- Upper end of a spring balancer on a robot arm: it hangs the spring's steel can from a pivot.
- Datum: the pivot's axis, x down the can.
- Pivot: two tapered roller bearings, 50 x 80 x 20 mm, and two seals, 60 x 80 x 8 mm, in an eye 64 mm wide.
- Can: 200 mm outside, 188.5 inside, starting at x = 98 and joined for life.
- Inside, a spring seat, whose flat top is a ring 50 mm inside and 176 mm outside, comes up to x = 110 in use. It must be stopped at x = 106 when the balancer is off the robot, against 6 kN.
- For fitting, it must be possible to push the seat off that stop from outside.
- Pull: 16 kN, swinging with every cycle.
- Room: 230 mm across.
- 300 a year.

The head must be welded to a steel can, which rules out ductile iron: it turns brittle beside a weld. Cast steel welds well and still gives eye, roof and skirt in one piece.

- The skirt is 216 mm across. Its 201.5 mm socket takes the can 47 mm deep, against a ledge at x = 98, so the weld needs no jig for length.
- The roof is 20 mm thick, from x = 66 to 86.
- A 64 mm boss under it ends at x = 106 and stops the seat in the middle, in line with the springs.
- Two M10 holes through the roof, 78 mm either side of the middle, take jack screws that push the seat down.

Bearing seats are bored from both sides of the eye.

CAD program (build123d, mm):

```python
"""Balancer head."""

import math
from functools import cache
from build123d import *

DRAFT = 1.5
STOCK = 3
LEAD_IN = 1
SEAT_FIT = 0.04
EYE_W = 64
EYE_R = 55
PIVOT = dict(journal=50, seat=80, width=20, shank=60, seal=8, relief=70, flange=104, flange_t=16, circle=82, screw=8)  # ISO 355 32010
SEAT_DEPTH = PIVOT["seal"] + 1 + PIVOT["width"]
CAN_D = 200
CAN_WALL = 6
CAN_TOP = 98
CAN_SOCKET = CAN_D + 1.5
CAN_MOUTH = 190
HEAD_D, HEAD_TOP, HEAD_ROOF, HEAD_END, HEAD_BOSS = 216, 66, 86, 145, (64, 106)
JACK_HOLES = [(0, 78), (0, -78)]  # two M10 x 80 screws here, threaded over their full length, push the seat off its stop, to fit or remove the balancer


def belt(rows, inset=0):
    """The face inside a belt that runs counter-clockwise round circles (x, y, r)."""
    rows = [(Vector(x, y), r - inset) for x, y, r in rows]
    runs = []
    for (a, ra), (b, rb) in zip(rows, rows[1:] + rows[:1]):
        out = (b - a).normalized().rotate(Axis.Z, -math.degrees(math.acos((ra - rb) / (b - a).length)))
        runs.append((a + out * ra, b + out * rb))
    edges = []
    for (a, b), (c, _) in zip(runs, runs[1:] + runs[:1]):
        edges += [Edge.make_line(a, b), Edge.make_tangent_arc(b, b - a, c)]
    return Face(Wire(edges))


def box_rows(x0, y0, x1, y1, r):
    return [(x0 + r, y0 + r, r), (x1 - r, y0 + r, r), (x1 - r, y1 - r, r), (x0 + r, y1 - r, r)]


def slab(rows, up, down=None, edge=0, inset=0, angle=DRAFT):
    """A cast body: the outline at the parting z = 0, drafted both ways, with rounded edges."""
    halves = []
    for height in (up, -(up if down is None else down)):
        if height:
            half = Solid.extrude(belt(rows, inset), (0, 0, height))
            sides = [f for f in half.faces() if abs(f.normal_at().Z) < 0.5]
            half = half.draft(sides, Plane.XY if height > 0 else Plane.XY.reverse(), angle)
            halves.append(half.fillet(edge, half.faces().sort_by(Axis.Z)[-1 if height > 0 else 0].edges()) if edge else half)
    return halves[0].fuse(*halves[1:]) if halves[1:] else halves[0]


def turned(outline):
    """A solid of revolution about z from corners (diameter, z)."""
    return Solid.revolve(Face(Wire.make_polygon([(d / 2, 0, z) for d, z in outline])), 360, Axis.Z)


def boss(d, z0, z1):
    """A drafted cast boss from z0 to z1, d across at z1."""
    return turned([(0, z0), (d + 2 * abs(z1 - z0) * math.tan(math.radians(2 * DRAFT)), z0), (d, z1), (0, z1)])


def peg(d, z0, z1):
    return turned([(0, z0), (d, z0), (d, z1), (0, z1)])


def facing(x, y, z, side=1):
    """A place on a face that looks along +z (side 1) or -z (side -1)."""
    return Pos(x, y, z) * Rot(0 if side > 0 else 180, 0, 0)


def cut(tool, *points):
    """Takes the tool's shape out of the piece in hand, at each point of the places in force."""
    with Locations(*(points or [(0, 0)])):
        add(tool, mode=Mode.SUBTRACT)


def skim(d, stock=STOCK + 1):
    return peg(d, 0, stock)


def bore(*steps, lead=LEAD_IN, far_lead=0):
    """A bore of steps (diameter, depth) under a face, with a lead-in."""
    outline, top = [(0, 0), (steps[0][0] + 2 * lead, 0)], lead
    for d, depth in steps:
        outline += [(d, -top), (d, -depth)]
        top = depth
    if far_lead:
        outline[-1:] = [(d, far_lead - depth), (d + 2 * far_lead, -depth)]
    return turned(list(dict.fromkeys(outline)) + [(0, -top)])


def bearing_seat(pivot, relief):
    depth = pivot["seal"] + 1 + pivot["width"]
    return bore((pivot["seat"] - SEAT_FIT, depth), (pivot["relief"], depth + relief))


def cut_eye(x, y):
    """Faces an eye and bores its two bearing seats."""
    with Locations(facing(x, y, EYE_W / 2), facing(x, y, -EYE_W / 2, -1)):
        cut(skim(PIVOT["flange"] + 22))
        cut(bearing_seat(PIVOT, EYE_W / 2 - SEAT_DEPTH + 1))


ALONG_X = Rot(0, 90, 0)
JACK_FACE = Pos(HEAD_TOP, 0, 0) * Rot(0, -90, 0)


@cache
def balancer_head_skin():
    with BuildPart() as skin:
        add(peg(HEAD_D, 0, HEAD_END + STOCK).moved(ALONG_X))
        add(slab(box_rows(HEAD_TOP, -HEAD_D, 2 * HEAD_END, HEAD_D, 10), HEAD_D), mode=Mode.INTERSECT)
        fillet(skin.edges().filter_by(GeomType.ELLIPSE), 10)
        add(slab([(0, 0, EYE_R), (HEAD_TOP + 8, -50, 10), (HEAD_TOP + 8, 50, 10)], 28, edge=3))
        for side in (1, -1):
            add(boss(2 * EYE_R - 12, side * 24, side * (EYE_W / 2 + STOCK)))
    return skin.part


def balancer_head_cores():
    cup = turned([(0, HEAD_BOSS[1] + STOCK), (HEAD_BOSS[0], HEAD_BOSS[1] + STOCK), (HEAD_BOSS[0] + 4, HEAD_ROOF + 4), (HEAD_BOSS[0] + 12, HEAD_ROOF), (CAN_MOUTH - 12, HEAD_ROOF), (CAN_MOUTH, HEAD_ROOF + 6),
                  (CAN_MOUTH, HEAD_END + STOCK - 0.5), (HEAD_D + 20, HEAD_END + STOCK - 0.5), (HEAD_D + 20, HEAD_END + 90), (0, HEAD_END + 90)])
    return [cup.moved(ALONG_X), peg(PIVOT["relief"] - 2 * STOCK, -EYE_W, EYE_W)]


with BuildPart() as head:
    add(balancer_head_skin())
    cut(balancer_head_cores())
    cut_eye(0, 0)
    with Locations(Pos(HEAD_END, 0, 0) * ALONG_X):
        cut(skim(HEAD_D + 4))
        cut(bore((CAN_SOCKET, HEAD_END - CAN_TOP)) - peg(CAN_MOUTH - 2 * CAN_WALL, 0, -HEAD_END))
    with Locations(Pos(HEAD_BOSS[1], 0, 0) * ALONG_X):
        cut(skim(HEAD_BOSS[0] + 10))
    with Locations(JACK_FACE):
        cut(peg(10, HEAD_TOP - HEAD_ROOF, 0), *JACK_HOLES)

result = head.part
```
